- Holds the servo that nods a robot's head, inside the neck. Two needed yearly.
- Datum: tilt axis at the neck's middle; x left, y back, z up, mm.
- Servo: case 40.4 × 20, ears 54.5 long, four screws on 49.5 × 10; output 10.1 off the case's middle, horn face 17.1 above the ears' seat. Its lead leaves at the end near the output. Stall 3 N m.
- The horn's face must come to x 31 and into line with the head's bushes, adjustable in height and sideways.
- Yoke: floor at z −34, cheeks' inner faces at x ±34 with 3 mm bend radius; M3 threads at (24, −17) and (24, 37). M4 button heads stand on the floor at (12, ±12).
- Neck cover's inside: radius 24 round the axis, sloping down behind to y 45 at z −11.
- Head cables pass at x −21.

The servo's tail reaches 37 mm from the output. Neither the 24 mm barrel nor the 34 mm below the axis can hold that straight, so I lean the case back and 30° below level, where the neck widens.

The part is an upright plate, 7 mm thick, with a foot. Its seat at x 13.9 puts the horn's face at 31. The pocket has 0.3 mm round the case and a half-round notch for the lead. The servo's screws form their own threads in 2.3 mm holes; at stall each end sees 3 / 0.0495 = 61 N.

For alignment, the foot stands on shims of about 0.5 mm and has 4.5 mm holes for M3 screws, so it can slide before it is clamped. The foot ends 3.5 mm short of the cheek, clear of the bend, and is cut out over the screw heads. Printed PA12 gives all this in one unpainted piece.

The part in build123d (millimetres):

```python
"""Servo cradle, drawn where it stands in the robot: z counts from the ground, so the tilt axis, the brief's datum, lies at z 905."""

import math
from functools import cache
from build123d import *

UP, DOWN, LEFT, RIGHT, BACK, FRONT = (Vector(v) for v in ((0, 0, 1), (0, 0, -1), (1, 0, 0), (-1, 0, 0), (0, 1, 0), (0, -1, 0)))  # the robot's own sides
SEAM = 0.3
SHEET, PLATE = 3, 5  # bends have an inner radius of one thickness
WIDE = {3: 4.5, 4: 5.5}  # holes under washers, where a piece is set on the frame
PILOT = 2.3
BEARING_6804 = (20, 32, 7)
SERVO_L = 40.4
SERVO_W = 20
SERVO_MID = -10.1
SERVO_HOLES = [(SERVO_MID + u, v) for u in (-24.75, 24.75) for v in (-5, 5)]
HORN_TOP = 17.1
LEAD_NOTCH = 6  # a half-round way for the lead and its boot, at the end of a servo's pocket
DECK_Z = 846
PAN_SHAFT = dict(bearing=BEARING_6804, tail=-60, neck=23.5, shoulder=0, flange=48, under=4, over=22, pilot=20, bore=14, pcd=34, groove=(19, 1.3),
                 clip=-28.3)
TILT_Z = 905
YOKE_Z, YOKE_X = DECK_Z + PAN_SHAFT["over"], 37
NECK_R = 26
NECK_WALL = 2
NECK_BACK, NECK_BACK_Z = 47, 894
HUB_X = 31
TILT_SERVO_TURN, CRADLE_T, CRADLE_HOLES = 30, 7, [(24, -17), (24, 37)]
CRADLE_SHIM = (3.2, 12, 0.5)


def at(point, way=UP, x=None):
    """A place whose z axis points along way."""
    return Location(Plane(point, x_dir=x, z_dir=way))


def circle_of(pcd, count=4, start=45):
    return [(pcd / 2 * math.cos(a), pcd / 2 * math.sin(a)) for a in (math.radians(start + 360 * k / count) for k in range(count))]


def rods(points, way, d, length):
    return [Solid.make_cylinder(d / 2, length, Plane(tuple(p), z_dir=way)) for p in points]


def holes(points, way, d, depth):
    add(rods(points, way, d, depth), mode=Mode.SUBTRACT)


def block(x, y, z):
    return Solid.make_box(x[1] - x[0], y[1] - y[0], z[1] - z[0], Plane((x[0], y[0], z[0])))


def outline(corners):
    """A polygon from (x, y) or (x, y, corner radius)."""
    turn = sum(a[0] * b[1] - a[1] * b[0] for a, b in zip(corners, [*corners[1:], corners[0]]))
    with BuildSketch() as shape:
        Polygon(*[c[:2] for c in (corners if turn > 0 else corners[::-1])], align=None)
        for c in corners:
            if c[2:] and c[2]:
                fillet(shape.vertices().sort_by_distance((*c[:2], 0))[0], c[2])
    return shape.sketch


TILT_SERVO = at((HUB_X - HORN_TOP, 0, TILT_Z), LEFT, FRONT.rotate(Axis.X, -TILT_SERVO_TURN))


def spots(place, points, z=0):
    """Where points of a placed piece lie."""
    return [(place * Pos(p[0], p[1], p[2] if p[2:] else z)).position for p in points]


def neck_profile(inset, floor):
    """The neck from the side: a barrel about the tilt axis, and a slope down to the back."""
    r, back = NECK_R - inset, Vector(NECK_BACK - inset, NECK_BACK_Z - TILT_Z)
    a = math.atan2(back.Y, back.X) + math.acos(r / back.length)
    with BuildSketch() as side:
        add(outline([(-r, floor), (back.X, floor), (back.X, NECK_BACK_Z, 6), (r * math.cos(a), TILT_Z + r * math.sin(a)), (-r, TILT_Z)]))
        with Locations((0, TILT_Z)):
            Circle(r)
    return side.sketch


@cache
def make_servo_cradle():
    """It is shimmed and slid on the yoke until the servo's horn is in line with the bushes."""
    face, floor = HUB_X - HORN_TOP, YOKE_Z + SHEET + CRADLE_SHIM[2]
    with BuildPart() as cradle:
        with BuildSketch(Plane.YZ.offset(face)):
            add(neck_profile(NECK_WALL + 1.5, floor))
        extrude(amount=-CRADLE_T)
        add(block((face - 1, YOKE_X - 2 * SHEET - 0.5), (-NECK_R + 4, NECK_BACK - 4), (floor, floor + PLATE)))
        with BuildSketch(Plane(TILT_SERVO)):
            with Locations((SERVO_MID, 0)):
                Rectangle(SERVO_L + 0.6, SERVO_W + 0.6)
            with Locations((SERVO_MID + SERVO_L / 2 + SEAM, 0)):
                Circle(LEAD_NOTCH / 2)
        extrude(amount=-CRADLE_T, mode=Mode.SUBTRACT)
        holes(spots(TILT_SERVO, SERVO_HOLES), RIGHT, PILOT, CRADLE_T)
        holes([(*p, floor) for p in CRADLE_HOLES], UP, WIDE[3], PLATE)
        add([block((0, x + 5), (y - 5, y + 5), (floor, floor + 3)) for x, y in circle_of(PAN_SHAFT["pcd"]) if x > 0], mode=Mode.SUBTRACT)  # over the flange's screws
    return cradle.part


result = make_servo_cradle()
```
